- A silver trim plate on the front of an astronaut robot's white boot.
- Datum: the leg's upright axis, heights from the boot's lower edge.
- The boot's front surface is 90 mm ahead of the axis at a height of 38, 79 mm at 60 and 63 mm at 85. Half widths there are 61, 54 and 46 mm. The sections are full ovals (superellipses, exponents 2.6 to 2.9).
- The leg is made as an inner and an outer half. Their 0.6 mm seam runs down the middle of the front, and the halves must still come apart. Once unscrewed, the outer half is free to slide 4 mm forward, and then goes off sideways.
- Room: heights 40 to 80 mm, up to 50 mm wide.
- Shoes and trolleys will brush it; it carries no load.
- 200 a year.

The plate has to hug a surface that curves both ways, and only 200 are needed, so it is printed in resin, sanded and painted silver. No tool is cut for it.

It is 1.8 mm thick everywhere and follows the boot with 0.2 mm for glue. Its face thus stands only 2 mm proud, and a passing shoe finds little to catch. The outline is a trapezium from 44 to 72 mm up, 28 mm wide at the bottom and 44 mm at the top, with 2 mm corners.

It lies across the seam and hides it over that height. For that reason it is glued to the outer half alone and merely overlaps the inner one. The outer half then comes away with its trim on, and nothing has to be cut or peeled. It must first be drawn 4 mm forward, though: the plate's free edge curves about 2.5 mm back round the inner half, and a straight pull sideways would hook it there and tear it off.

The model, in FreeCAD:

```python
"""Instep."""

import math
import FreeCAD as App
import Part
from FreeCAD import Vector

PRINT_WALL = 2
BOND = 0.2
DRAFT = 1.5
LEG = ((-8, -96, 72, 67, 2.4), (0, -96, 72, 67, 2.4), (16, -95, 71, 66, 2.4), (38, -90, 68, 61, 2.4), (60, -79, 63, 54, 2.5), (85, -63, 56, 46, 2.7), (115, -53, 51, 41, 2.9),
       (145, -50, 49, 40, 3), (175, -49, 49, 38, 3.2), (196, -48, 48, 36, 3.4), (204, -47, 47, 35, 3.4))
SHIN_FULLER = 0.2
SHIN = tuple((z, -half, half, toe, n + SHIN_FULLER) for z, toe, heel, half, n in LEG)
INSTEP_Z, INSTEP_W = (44, 72), (28, 44)
PACK_Y = 135


def smooth(rows):
    """More rows between the given ones, on curves through them."""
    steps = [math.hypot(b[0] - a[0], max(abs(v - u) for u, v in zip(a[1:4], b[1:4]))) for a, b in zip(rows, rows[1:])]
    rates = [[(v - u) / h for u, v in zip(a, b)] for a, b, h in zip(rows, rows[1:], steps)]
    slopes = [rates[0], *([(p * k + q * h) / (h + k) for p, q in zip(a, b)] for a, b, h, k in zip(rates, rates[1:], steps, steps[1:])), rates[-1]]
    middles = [[(u + v) / 2 + h * (p - q) / 8 for u, v, p, q in zip(a, b, m, n)] for a, b, m, n, h in zip(rows, rows[1:], slopes, slopes[1:], steps)]
    return [row for two in zip(rows, middles) for row in two] + [rows[-1]]


def arch(z, x0, x1, depth, n, count=20):
    """Points along half a section, from x1 on the parting over its depth in y to x0; it leans in by the draft."""
    middle, half, lean = (x0 + x1) / 2, (x1 - x0) / 2, abs(depth) * math.tan(math.radians(DRAFT))
    turns = [k * math.pi / 720 for k in range(721)]
    rise = [math.sin(t) ** (2 / n) if 0 < k < 720 else 0 for k, t in enumerate(turns)]
    fine = [Vector(middle + (half - lean * r) * math.copysign(abs(math.cos(t)) ** (2 / n), math.cos(t)), depth * r, z) for t, r in zip(turns, rise)]
    run = [0.0]
    for a, b in zip(fine, fine[1:]):
        run.append(run[-1] + (b - a).Length)
    points, i = [fine[0]], 0
    for k in range(1, count):
        s = run[-1] * k / count
        while run[i + 1] <= s:
            i += 1
        points.append(fine[i] + (fine[i + 1] - fine[i]) * ((s - run[i]) / (run[i + 1] - run[i])))
    return points + [fine[-1]]


def tangents(points):
    chords = [b - a for a, b in zip(points, points[1:])]
    return [chords[0], *(a * (b.Length / a.Length) + b * (a.Length / b.Length) for a, b in zip(chords, chords[1:])), chords[-1]]


def half_body(rows, wall=0.0):
    """One half of a body along z, through rows (z, x0, x1, depth, fullness). With a wall: the room in it (or, if negative, a coat over it), reaching 1 past the parting."""
    grid, side = [arch(*row) for row in smooth(rows)], math.copysign(1, rows[0][3])
    if wall:
        rising = list(zip(*(tangents(column) for column in zip(*grid))))
        grid = [[p - a.cross(b).normalize() * (side * wall) for p, a, b in zip(ring, tangents(ring), up)] for ring, up in zip(grid, rising)]
        grid = [[Vector(p.x, p.y if 0 < k < len(ring) - 1 else -side, p.z if 0 < i < len(grid) - 1 else ring[0].z) for k, p in enumerate(ring)] for i, ring in enumerate(grid)]
    wires = []
    for ring in grid:
        curve = Part.BSplineCurve()
        curve.interpolate(Points=ring, Parameters=[float(k) for k in range(len(ring))])
        wires.append(Part.Wire([curve.toShape(), Part.LineSegment(ring[-1], ring[0]).toShape()]))
    return Part.makeLoft(wires, True, False, False, 8)


(low, high), (narrow, wide) = INSTEP_Z, INSTEP_W
corners = [Vector(-narrow / 2, 0, low), Vector(narrow / 2, 0, low), Vector(wide / 2, 0, high), Vector(-wide / 2, 0, high)]
part = Part.Face(Part.makePolygon(corners + corners[:1])).extrude(Vector(0, -PACK_Y, 0))
part = part.makeFillet(2, [e for e in part.Edges if abs(e.Length - PACK_Y) < 1e-6])
part = part.common(half_body(SHIN, -PRINT_WALL))
part = part.cut(half_body(SHIN, -BOND))

result = part.removeSplitter()
Part.show(result)
```
